A robot's forearm roll drive needs one carrier for reducer, motor and gears, which also keeps in their grease.

Datum: the seat in the elbow's barrel, on the roll axis, z forward, y up toward the motor, x toward the grease ports. The barrel's bore is 176 mm H7, 44 deep, with M8 threads on a 158 mm circle. On the same circle, counting from x toward y, a 6 mm dowel stands 8 mm out of the seat at 292.5°, and a 6 mm gauge pin comes in from the front at 244° to set the roll's zero. The reducer's flange (142 mm, twelve M5 on 130) bears at z 44; its 112 mm pilot reaches back 14. The motor (50 mm pilot, four M4 on 70) bolts on from behind at z 0, 51 mm off axis. Pinion and gear, 45 and 63 mm over the tips, run at z 16 to 26; hold their centres within 0.03 mm. A 32 mm cable tube turns on the axis in a 42 × 7 lip seal. Grease is filled and vented from one side, at z 18, through 18 mm holes in the barrel at y −24 and y 38.

The forearm brings 500 N·m of bending and 200 N·m of torque. 600 a year.

Nearly every surface is round about the roll axis, so I turn it from 6061-T6 bar. A casting would need a pattern and still be cut all over.

The barrel's pilot is 176 mm up to z 35; there it steps down to the reducer's 142 mm, which leaves a ledge for the M8 heads. Seven screws hold it. An eighth would break into the motor's bore, which reaches 76 mm from the axis. The gap moves the screws' common centre 11.3 mm down from the axis. About that centre their squared distances add up to 24,960 mm² across and 17,830 mm² in height, and a screw beside the gap lies 55.9 mm across and 67.1 mm up. With 500 N·m in the worst direction it takes 500,000 × √((55.9 ÷ 24,960)² + (67.1 ÷ 17,830)²) = 2.2 kN, which is little for M8.

Inside, a 10 mm wall holds the seal. The seal's rubber is up to 0.3 mm larger than its 42 mm bore, and a sharp mouth at z 0 would shave it as the seal is pressed in. So the bore has a lead-in there, 1 mm deep at 20°, which opens the mouth to 42.7 mm. Pressed in flush, the 7 mm seal still has 6 mm of full bore round it. The gear runs in a 66 mm chamber with 1.5 mm round its tips, and the pinion in the motor's own 50 mm bore. The two bores overlap, so the gears meet and share their grease.

All bores on the axis are cut in one chucking. The motor's seat is then fine-bored from a zero probed in the seal's bore, which holds the centres. Two M10 × 1 ports enter from the side.

The part in CadQuery (millimetres):

```python
"""Gear case of J4, the forearm's roll axis. It stands on the barrel's seat at z = 0."""

import math
import cadquery as cq

PITCH = {4: 0.7, 5: 0.8, 8: 1.25, 10: 1.0}
CLEARANCE = {8: 9}
DRILL_POINT = 140
LEAD_IN = 0.5
REAMING, REAMER_SHORT, DOWEL_PLAY = 0.2, 0.6, 0.02  # what a reamer takes and leaves; in the hole that slides onto a dowel


def polar(radius, angle):
    return radius * math.cos(math.radians(angle)), radius * math.sin(math.radians(angle))


def circle_of(count, diameter, start=0):
    return tuple(polar(diameter / 2, start + 360 * k / count) for k in range(count))


class Bolts:
    """A pattern of cap screws, whose heads bear `grip` above the joint face."""

    def __init__(self, points, size, length, grip):
        self.points = points
        self.size = size
        self.length = length
        self.grip = grip

    @property
    def thread(self):
        return math.ceil(self.length - self.grip + 1.5 * PITCH[self.size])


def drilled(plane, points, d, full, drill, depth):
    """Cutters under a plane: diameter d down to `full`, and the drill's hole with its point below that."""
    point = drill / 2 / math.tan(math.radians(DRILL_POINT / 2))
    tool = (
        cq.Workplane("XZ")
        .polyline([(0, 0), (d / 2, 0), (d / 2, -full), (drill / 2, -full), (drill / 2, -depth), (0, -depth - point)])
        .close()
        .revolve(360, (0, 0), (0, 1))
        .val()
    )
    return cq.Workplane(plane).pushPoints(points).eachpoint(lambda loc: tool.moved(loc), True)


def tapped(plane, bolts):
    pitch = PITCH[bolts.size]
    return drilled(plane, bolts.points, bolts.size, bolts.thread, bolts.size - pitch, bolts.thread + 2 * pitch)


def underside(x, y):
    """The plane through a point of the barrel's seat that looks down."""
    return cq.Plane(origin=(x, y, 0), xDir=(1, 0, 0), normal=(0, 0, -1))


DOWEL_D, DOWEL_LONG = 6, 16
ZERO_PIN = 6

WRIST_MOTOR_BOLTS = Bolts(circle_of(4, 70, 45), 4, 12, 6)
MOTOR_PILOT, MOTOR_SHOULDER = 50, 4  # the roll drive's motor
GROOVE_WIDE, GROOVE_DEEP = 2.7, 1.5  # NBR O-rings, squeezed by a quarter
THIN_GROOVE_WIDE = 2
THIN_GROOVE_DEEP = 1.15

REDUCER_FLANGE_D, REDUCER_PILOT_D, REDUCER_LONG, REDUCER_FLANGE_TO = 142, 112, 46, 32
REDUCER_CASE_BOLTS = Bolts(circle_of(12, 130, 15), 5, 20, 10)
J4_MODULE, J4_PINION_TEETH, J4_GEAR_TEETH = 1.5, 28, 40
J4_CENTRES = J4_MODULE * (J4_PINION_TEETH + J4_GEAR_TEETH) / 2
J4_PINION_LONG = 22
J4_SEAL = (32, 42, 7)
J4_SEAL_LEAD, J4_SEAL_ANGLE = 1, 20  # the lead-in at the mouth of its bore: depth, and degrees from the axis
GEAR_CASE_D, GEAR_CASE_THICK, GEAR_CHAMBER_D, GEAR_CASE_WALL = 176, 44, 66, 10
GEAR_CASE_BOLTS, GEAR_CASE_DOWEL = Bolts(circle_of(8, 158, 135)[:7], 8, 50, 35), polar(79, 292.5)
J4_PORTS = [(-24, 0), (38, 0)]  # in the gear case, behind holes in the barrel: grease enters under the gear and leaves by the pinion
PORT_D, PORT_DEPTH, PORT_THREAD, PORT_SPOT, PORT_ABOVE = 10, 58, 12, 14, 13  # for M10 x 1 grease plugs
J4_ZERO = polar(79, 244)  # a gauge pin enters here from the front when the forearm's roll stands at zero

FIT = 0.015  # the pilot in the barrel is turned smaller by twice this a side
C = LEAD_IN
GEAR_CASE_OUTSIDE = [
    (GEAR_CASE_D / 2 - 1, 0),
    (GEAR_CASE_D / 2 - 2 * FIT, 1),
    (GEAR_CASE_D / 2 - 2 * FIT, GEAR_CASE_BOLTS.grip),
    (REDUCER_FLANGE_D / 2, GEAR_CASE_BOLTS.grip),
    (REDUCER_FLANGE_D / 2, GEAR_CASE_THICK),
]
GEAR_CASE_FLOOR = GEAR_CASE_THICK - (REDUCER_LONG - REDUCER_FLANGE_TO) - 1
GEAR_CASE_INSIDE = [
    (J4_SEAL[1] / 2 + J4_SEAL_LEAD * math.tan(math.radians(J4_SEAL_ANGLE)), 0),
    (J4_SEAL[1] / 2, J4_SEAL_LEAD),
    (J4_SEAL[1] / 2, GEAR_CASE_WALL),
    (GEAR_CHAMBER_D / 2, GEAR_CASE_WALL),
    (GEAR_CHAMBER_D / 2, GEAR_CASE_FLOOR),
    (REDUCER_PILOT_D / 2, GEAR_CASE_FLOOR),
    (REDUCER_PILOT_D / 2, GEAR_CASE_THICK - GROOVE_DEEP - C),
    (REDUCER_PILOT_D / 2 + C, GEAR_CASE_THICK - GROOVE_DEEP),
    (REDUCER_PILOT_D / 2 + GROOVE_WIDE, GEAR_CASE_THICK - GROOVE_DEEP),
    (REDUCER_PILOT_D / 2 + GROOVE_WIDE, GEAR_CASE_THICK),
]

piece = (
    cq.Workplane("XZ")
    .polyline([*GEAR_CASE_OUTSIDE, *reversed(GEAR_CASE_INSIDE)])
    .close()
    .revolve(360, (0, 0), (0, 1))
)

# Reducer's screws, and the case's own screws
piece = piece.cut(tapped(cq.Plane.XY(origin=(0, 0, GEAR_CASE_THICK)), REDUCER_CASE_BOLTS))
piece = piece.cut(
    cq.Workplane("XY")
    .pushPoints(GEAR_CASE_BOLTS.points)
    .circle(CLEARANCE[GEAR_CASE_BOLTS.size] / 2)
    .extrude(GEAR_CASE_BOLTS.grip + 1)
)

# Dowel and zero pin
dowel_depth = DOWEL_LONG / 2 + 1
piece = piece.cut(
    drilled(underside(*GEAR_CASE_DOWEL), [(0, 0)], DOWEL_D + DOWEL_PLAY, dowel_depth - REAMER_SHORT, DOWEL_D - REAMING, dowel_depth)
)
piece = piece.cut(
    drilled(cq.Plane.XY(origin=(0, 0, GEAR_CASE_BOLTS.grip)), [J4_ZERO], ZERO_PIN, 12 - REAMER_SHORT, ZERO_PIN - REAMING, 12)
)

# Motor's seat, with the O-ring groove at its mouth
piece = piece.cut(
    cq.Workplane("XY", origin=(0, J4_CENTRES, 0))
    .circle(MOTOR_PILOT / 2)
    .extrude(MOTOR_SHOULDER + J4_PINION_LONG + 1)
)
piece = piece.cut(
    cq.Workplane("XY", origin=(0, J4_CENTRES, 0))
    .circle(MOTOR_PILOT / 2 + THIN_GROOVE_WIDE)
    .extrude(THIN_GROOVE_DEEP)
)
piece = piece.cut(tapped(underside(0, J4_CENTRES), WRIST_MOTOR_BOLTS))

# Grease ports
port_plane = cq.Plane.YZ(origin=(74, 0, 18))
piece = piece.cut(drilled(port_plane, J4_PORTS, PORT_D, PORT_THREAD, PORT_D - PITCH[PORT_D], PORT_DEPTH))
piece = piece.cut(cq.Workplane(port_plane).pushPoints(J4_PORTS).circle(PORT_SPOT / 2).extrude(PORT_ABOVE + 1))

result = piece
```
